Drives one propeller of a toy quadcopter and carries it. Heights are from the bush face on which the gear rests, in mm.

- Pinion: 9 teeth, module 0.35, 20°, shift +0.3, axis 7.35 away; full teeth from -0.5 to 1.7. Ratio 3.67 to 1. The gear is lowered into mesh from above and rises 0.3 in flight.
- Axle, pressed in from below: 1.16 up to 1.0, then a 1.05 knurl to 4.0.
- Bush flange: 2.8 across. The floor round it is at -0.4, with a wall at radius 6.4 that leans outward.
- Propeller: 2.9 bore with its floor at 10.2; two key slots, 3.6 across and 1.4 wide, up to 5.0. Its 1.4 mm tapping screw enters 3.1 from above.
- Torque 1.8 mN m, 9,800 rpm; 800,000 a year.

Centres and ratio give 33 teeth. The pinion's shift is taken back here as -0.3, so the distance stays 7.35 mm, and 0.07 mm comes off the teeth as backlash. Tooth force is 1.8/5.78 = 0.31 N on a 1.3 mm face. Acetal runs well with little grease and moulds accurately.

The lowest 0.3 mm of the teeth is pointed, so the gear finds its way into mesh as it comes down. A 2.8 mm stub carries the propeller, with two keys at its foot for torque; they end below the screw, which has its own pilot hole.

The axle's shank centres the gear, a narrower bore grips the knurl, and the bore's floor sets the depth. Underneath, a ring pocket 0.5 mm deep hides the mould's gates, so their stubs can't rub on the floor. Teeth and bore are formed in the same mould half and run true to each other.

CAD program (CadQuery, mm):

```python
"""Rotor gear. Its axis is z; the bush face on which it rests, the brief's zero, is at z = 29.2."""

import math
import cadquery as cq

MODULE = 0.35
GEAR_TEETH = 33
PILOT_D = 1.1
DECK = 28.8                           # floor of the gear well
PRESS = 0.04
PIN_D = 1.16
PIN_TOP = 33.2
KNURL_D, KNURL_Z = 1.05, 30.4         # stepped down, so that the knurl's crests pass the bushes
FLANGE_H = 0.4
SHIFT, ADDENDUM, DEDENDUM, PRESSURE_ANGLE = 0.3, 1, 1.25, 20         # the pinion takes the shift
BACKLASH = 0.07                       # off the gear's teeth
GEAR_LEAD = 0.3
LEAD_CUT = 0.35
GEAR_Z, GEAR_W, COLLAR_D, COLLAR_H = DECK + FLANGE_H, 1.3, 6.8, 0.3
POCKET_IN, POCKET_OUT, POCKET_DEPTH = 2, 4.5, 0.5                    # a ring under the gear, in which its gates lie
STUB_D = 2.8
STUB_TOP = 39.4
KEY_D, KEY_W, KEY_TOP, STUB_PILOT = 3.5, 1.2, 34, 4.7                # its two keys end below the screw
HUB_Z = GEAR_Z + GEAR_W + COLLAR_H


def tan(degrees):
    return math.tan(math.radians(degrees))


def polar(radius, degrees):
    return radius * math.cos(math.radians(degrees)), radius * math.sin(math.radians(degrees))


def turned(*profile):
    """A solid of revolution about z from its corners (radius, height)."""
    return cq.Workplane("XZ").polyline(profile).close().revolve(360, (0, 0, 0), (0, 1, 0))


def post(d, z0, z1, draft):
    """A round post or core pin, d across at z0, that widens toward z1."""
    return turned((0, z0), (d / 2, z0), (d / 2 + abs(z1 - z0) * tan(draft), z1), (0, z1))


def pilot(z0, z1):
    """A pilot hole for a tapping screw, with a lead-in at its mouth z0."""
    way, mouth = math.copysign(0.3, z1 - z0), PILOT_D / 2 + 0.05
    return turned((0, z0), (mouth + 0.15, z0), (mouth, z0 + way), (mouth - abs(z1 - z0) * tan(0.8), z1), (0, z1))


def involute_teeth(z, count, shift, thinning, cut=0.0):
    """The outline of a spur gear at height z with one tooth on +x; cut shortens its teeth."""
    pitch_r = MODULE * count / 2
    base_r = pitch_r * math.cos(math.radians(PRESSURE_ANGLE))
    tip_r, root_r = pitch_r + MODULE * (ADDENDUM + shift) - cut, pitch_r - MODULE * (DEDENDUM - shift)
    unwound = lambda r: math.degrees(math.sqrt((r / base_r) ** 2 - 1) - math.acos(base_r / r))
    at_base = math.degrees((MODULE * (math.pi / 2 + 2 * shift * tan(PRESSURE_ANGLE)) - thinning) / (2 * pitch_r)) + unwound(pitch_r)
    step = 360 / count
    flank = [(r, at_base - unwound(r)) for r in (base_r + (tip_r - base_r) * k for k in (0, 0.2, 0.55, 1))]
    outline = cq.Workplane("XY", origin=(0, 0, z)).moveTo(*polar(root_r, -at_base))
    for middle in (k * step for k in range(count)):
        rising = [polar(r, middle - half) for r, half in flank]
        falling = [polar(r, middle + half) for r, half in reversed(flank)]
        outline = (
            outline.lineTo(*rising[0])
            .spline(rising[1:], includeCurrent=True)
            .threePointArc(polar(tip_r, middle), falling[0])
            .spline(falling[1:], includeCurrent=True)
            .lineTo(*polar(root_r, middle + at_base))
            .threePointArc(polar(root_r, middle + step / 2), polar(root_r, middle + step - at_base))
        )
    return outline.close()


def keyed_stub():
    """The propeller's seat: a drafted round with two keys at its foot."""
    height = STUB_TOP - HUB_Z
    grow = 2 * height * tan(0.6)
    keys = (
        cq.Workplane("XY", origin=(0, 0, HUB_Z))
        .rect(2 * KEY_D + grow, KEY_W + grow)
        .workplane(offset=height)
        .rect(2 * KEY_D, KEY_W)
        .loft(ruled=True)
    )
    return post(KEY_D, KEY_TOP, HUB_Z, 0.6).intersect(keys).union(post(STUB_D, STUB_TOP, HUB_Z, 0.6))


lead_teeth = involute_teeth(GEAR_Z, GEAR_TEETH, -SHIFT, LEAD_CUT + BACKLASH, LEAD_CUT)
full_teeth = involute_teeth(GEAR_Z + GEAR_LEAD, GEAR_TEETH, -SHIFT, BACKLASH)
lead = cq.Solid.makeLoft([lead_teeth.val(), full_teeth.val()], True)

part = (
    full_teeth.extrude(GEAR_W - GEAR_LEAD)
    .union(cq.Workplane(obj=lead))
    .union(post(COLLAR_D, HUB_Z, GEAR_Z + GEAR_W, 20))
    .union(keyed_stub())
    .faces(">Z").edges().chamfer(0.1)
)
part = part.cut(turned((POCKET_IN, GEAR_Z), (POCKET_IN + 0.2, GEAR_Z + POCKET_DEPTH), (POCKET_OUT - 0.2, GEAR_Z + POCKET_DEPTH), (POCKET_OUT, GEAR_Z)))
# The pin's shank centres the gear, its knurl holds it, and the bore's floor sets the end float
shank, grip = PIN_D / 2, (KNURL_D - PRESS) / 2
part = part.cut(turned((0, GEAR_Z), (shank + 0.2, GEAR_Z), (shank, GEAR_Z + 0.3), (shank, KNURL_Z), (grip, KNURL_Z + 0.3), (grip, PIN_TOP), (0, PIN_TOP)))
part = part.cut(pilot(STUB_TOP, STUB_TOP - STUB_PILOT))

result = part
```
